A van's right front wheel carrier links hub, brake and steering, 400 a year, in spray and salt. Measured from the axle line at the hub unit's mounting face, the hub needs a 70 mm pilot and four M10 threads on a 96 mm circle, 36 degrees either side of vertical, and the caliper two M10 screws with a 10 mm grip, 78 mm forward and 35 mm above and below; ball joints sit 88 mm below (35 mm inboard, 6 mm forward) and 88 mm above (48 mm inboard, 6 mm back), their studs pointing at the axle line with a 1:8 taper, 20 mm at its wide end, from 22 to 37 mm beyond the ball, and an M16 nut that seats at 40 mm. The tie rod's ball is 105 mm back, 60 mm inboard and 26 mm below, with an M12 stud downward, its shoulder 22 mm under the ball and a 15 mm grip; it pushes with 4.5 kN, braking loads the lower ball with 5.5 kN, and potholes with 6 kN upright.

Five interfaces in three directions would make a crowded weldment, so I cast it in ductile iron, which takes knocks without cracking. Sand suits 400 a year.

The shape is a channel: a 14 mm web on the hub's face and two walls standing inboard, one for each ball stud. It opens to one side with 1.5 degrees of draft, so the pattern draws without a core. The walls are 18 to 19 mm thick at the studs, which seats the tapers over their full 15 mm and leaves the nuts 3 mm to draw them in. Inside they are milled flat 48 mm from the axle line, where the studs' nuts bear.

A pothole's 6 kN on the lower stud bends its wall at the web by only about 20 MPa. That wall simply runs on backward as the steering arm, up to 78 mm deep in the direction of the tie rod's push. A spot face brings it to 15 mm at the stud. Two lugs reach forward to the caliper, spot-faced to 10 mm. Hub bore and holes are all machined from solid.

The model, in build123d:

```python
"""Right knuckle."""

import functools
import math
from build123d import *

TYRE_D = 516
AXLE_Z = TYRE_D / 2
UP = Vector(0, 0, 1)
cached = functools.cache


def sin(degrees):
    return math.sin(math.radians(degrees))


def cos(degrees):
    return math.cos(math.radians(degrees))


def tan(degrees):
    return math.tan(math.radians(degrees))


LOWER_BALL = (385, 170)
UPPER_BALL = (372, 346)
STUD_H = 22
KNUCKLE_T = 10
KNUCKLE_X = 410
BALL_SHIFT, CONE_D, CONE_L, CONE_TAPER = 6, 20, 18, 8  # the lower ball leads the upper: 4 degrees of caster; the studs taper 1 in 8
STEER_BALL = (360, 105, LOWER_BALL[1] + 2 * STUD_H + CONE_L)
CALIPER_AT = (78, 35)
HUB_PILOT = 70
HUB_CIRCLE = 96


def block(x0, x1, y0, y1, z0, z1, mode=Mode.ADD):
    add(Solid.make_box(x1 - x0, y1 - y0, z1 - z0, Plane((x0, y0, z0))), mode=mode)


def rod(d, a, b, mode=Mode.ADD):
    a, b = Vector(a), Vector(b)
    add(Solid.make_cylinder(d / 2, (b - a).length, Plane(a, z_dir=b - a)), mode=mode)


def drill(d, points, z0, z1):
    add([Solid.make_cylinder(d / 2, z1 - z0, Plane((x, y, z0))) for x, y in points], mode=Mode.SUBTRACT)


def circle(d, count, start=0, x=0):
    return [(x + d / 2 * cos(start + 360 * k / count), d / 2 * sin(start + 360 * k / count)) for k in range(count)]


def both_sides(half):
    return half + [(-x, y) for x, y in half[::-1]]


KNUCKLE_FACE, KNUCKLE_WEB, KNUCKLE_LEDGE, KNUCKLE_DRAFT, STEER_ARM_T = KNUCKLE_X + KNUCKLE_T, 14, 19, 1.5, 15
KNUCKLE_GAP = UPPER_BALL[1] - STUD_H - CONE_L - AXLE_Z  # from the axle to the seat of either stud's nut
KNUCKLE_CONES = {-1: (BALL_SHIFT, KNUCKLE_FACE - LOWER_BALL[0]), 1: (-BALL_SHIFT, KNUCKLE_FACE - UPPER_BALL[0])}  # Y and Z in the lower and the upper wall
STEER_HOLE, STEER_BORE, SPOT_FACES = (-STEER_BALL[1], KNUCKLE_FACE - STEER_BALL[0]), 12.1, (20, 28)
HUB_SCREWS, CALIPER_SCREWS = circle(HUB_CIRCLE, 2, 36) + circle(HUB_CIRCLE, 2, 144), [(h * CALIPER_AT[1], CALIPER_AT[0]) for h in (-1, 1)]


def knuckle_casting(stock=0):
    """The right one as cast: a web on Z = 0 and two walls, with Z inboard, X up and Y forward; the lower wall runs on as the steering arm."""
    half, inner, top, (lug, pitch), web = KNUCKLE_GAP + CONE_L + 1.5, KNUCKLE_GAP - 4, 78, CALIPER_AT, KNUCKLE_WEB
    lean = (top + 2 - web) * tan(KNUCKLE_DRAFT)
    walls = {-1: [(48, web), (28, 58), (-40, 58), (-86, top), (-140, top)], 1: [(48, web), (16, 70), (-28, 70), (-60, web + 6), (-140, web + 6)]}
    with BuildPart() as casting:
        with BuildSketch(Plane.XY.offset(-stock)) as plan:
            Polygon((-half, -124), (-38, -124), (-38, -54), (half, -54), (half, 48), (pitch + 15, lug + 15), (pitch - 14, lug + 15), (0, lug - 18), (14 - pitch, lug + 15), (-pitch - 15, lug + 15), (-half, 48), align=None)
            fillet(plan.vertices(), 6)
            if stock:
                offset(amount=stock * tan(KNUCKLE_DRAFT))
        extrude(amount=top + 1 + stock, dir=UP, taper=KNUCKLE_DRAFT)
        with BuildSketch(Plane.XZ) as trough:
            Polygon(*both_sides([(inner, web), (inner + lean, top + 2)]), align=None)
            fillet(trough.vertices().group_by(Axis.Y)[0], 4)
        extrude(amount=140, both=True, mode=Mode.SUBTRACT)
        for way, skyline in walls.items():
            with BuildSketch(Plane.YZ) as sky:
                Polygon((140, top + 2), (140, web), *skyline, (-140, top + 2), align=None)
                fillet(sky.vertices().filter_by(lambda v: abs(v.X) < 100), 8)
            extrude(amount=half + 2, dir=(way, 0, 0), mode=Mode.SUBTRACT)
    return casting.part


@cached
def make_right_knuckle():
    with BuildPart() as knuckle:
        add(knuckle_casting())
        block(-KNUCKLE_GAP, KNUCKLE_GAP, -140, 140, KNUCKLE_LEDGE, 90, Mode.SUBTRACT)
        drill(HUB_PILOT, [(0, 0)], 0, KNUCKLE_LEDGE)
        drill(10, HUB_SCREWS, 0, KNUCKLE_LEDGE)
        drill(10.5, CALIPER_SCREWS, 0, KNUCKLE_LEDGE)
        drill(SPOT_FACES[0], CALIPER_SCREWS, KNUCKLE_T, KNUCKLE_LEDGE)
        for way, (y, z) in KNUCKLE_CONES.items():
            narrow = CONE_D - CONE_L / CONE_TAPER
            add(Solid.make_cone(narrow / 2, (narrow + 24 / CONE_TAPER) / 2, 24, Plane((way * KNUCKLE_GAP, y, z), z_dir=(way, 0, 0))), mode=Mode.SUBTRACT)
        rod(STEER_BORE, (-KNUCKLE_GAP, *STEER_HOLE), (-80, *STEER_HOLE), Mode.SUBTRACT)
        rod(SPOT_FACES[1], (-KNUCKLE_GAP - STEER_ARM_T, *STEER_HOLE), (-80, *STEER_HOLE), Mode.SUBTRACT)
    return knuckle.part


result = make_right_knuckle()
```
